Hidden in a slotted locating pin, this piece swings out by 5 degrees and pulls sheet metal down onto a collar with up to 2,626 N. Take the 8 mm pivot dowel as the datum, on the pin's centre line. The collar's face lies 56 mm in front of it, and with no sheet there the jaw should stand 0.1 mm short of it before the cylinder's bumpers give. The pin is 17.96 mm across with a 7 mm slot right through, and the panel's hole is 18.1 mm. Folded in, nothing may stand out of the pin; the slot ends 74 mm in front of the pivot, and the piece rises 7 mm. A 5 mm dowel, 26 mm behind the pivot, works it from a fork with a 7 mm slot. Spatter and rubbing wear it, so it is also sold as a spare beside the 300 a year.

A flat lever, 6.7 mm thick, leaves 0.15 mm on each side in the slot. Swung out, the jaw's top is 12.8 mm above the centre line, which puts 3.7 mm over the edge of the panel's hole. Folding by 5 degrees lowers it by 4.9 mm, to inside the pin. The jaw is 6.8 mm long and clears the slot's end when raised.

The pull acts about 9.8 mm off the neck's middle. At the 9.1 mm waist that gives 2,626 × 9.8 / 93 + 2,626 / 61 = about 320 MPa. The inner corner has a 2.1 mm radius, and the waist behind it eases the stress there; the peak is an estimated 530 MPa, to be tested.

So I use 42CrMo4, milled from flat, hardened right through and tempered tough. Both holes are ground afterwards: 8.05 mm slips on the pivot, 4.98 mm grips the dowel.

The model, in CadQuery:

```python
"""Hook."""

import math
import cadquery as cq

SLIP = 0.05  # on a hole that slips over a dowel
PRESS = 0.02  # off a hole that keeps a dowel
COLLAR_L = 10
NOSE_L = 157
COLLAR_X = -NOSE_L - COLLAR_L


def polar(r, angle):
    return r * math.cos(math.radians(angle)), r * math.sin(math.radians(angle))


PIVOT_X = -111
PIVOT_D = 8
HOOK_T, HOOK_SWING, HOOK_TAIL, HOOK_BOSS, TAIL_R = 6.7, 5, 26, 7.6, 5
JAW_GAP, JAW_TOP, JAW_L, JAW_BEVEL, JAW_ROOT, ROOT_R = 0.1, 12.8, 6.8, 2.5, 6.9, 2.1
WAIST, WAIST_L, HOOK_HEEL, HOOK_CHIN = 5.6, 5, -3.1, -1.2  # the waist eases the root, where the peak at 2,626 N is an estimated 530 MPa
CAM_PIN_D = 5
JAW_AT = COLLAR_X - JAW_GAP - PIVOT_X
HOOK_NOSE = JAW_L - JAW_AT
TAIL_AT, CAM_LIFT = polar(HOOK_TAIL, HOOK_SWING / 2)
HOOK_OUTLINE = [(-HOOK_NOSE, HOOK_CHIN, 2), (JAW_AT + 1, HOOK_HEEL, 10), (0, -HOOK_BOSS, 20), (TAIL_AT + TAIL_R, -CAM_LIFT - TAIL_R, 4), (TAIL_AT + TAIL_R, TAIL_R - CAM_LIFT, 4), (0, HOOK_BOSS, 20),
                (JAW_AT + WAIST_L, WAIST, 10), (JAW_AT, JAW_ROOT, ROOT_R), (JAW_AT, JAW_TOP, 0.5), (JAW_BEVEL - HOOK_NOSE, JAW_TOP, 2), (-HOOK_NOSE, JAW_ROOT, 4)]


def rounded(corners, height):
    """A plate through (x, y, corner radius)."""
    plate = cq.Workplane("XY").polyline([c[:2] for c in corners]).close().extrude(height)
    for x, y, r in corners:
        plate = plate.edges(cq.selectors.NearestToPointSelector((x, y, height / 2))).fillet(r)
    return plate


hook = (
    rounded(HOOK_OUTLINE, HOOK_T)
    .faces(">Z")
    .workplane(origin=(0, 0, HOOK_T))
    .pushPoints([(0, 0)])
    .hole(PIVOT_D + SLIP)
    .pushPoints([(TAIL_AT, -CAM_LIFT)])
    .hole(CAM_PIN_D - PRESS)
    .edges("%CIRCLE")
    .filter(lambda e: e.IsClosed())
    .chamfer(0.3)
)

result = hook
```
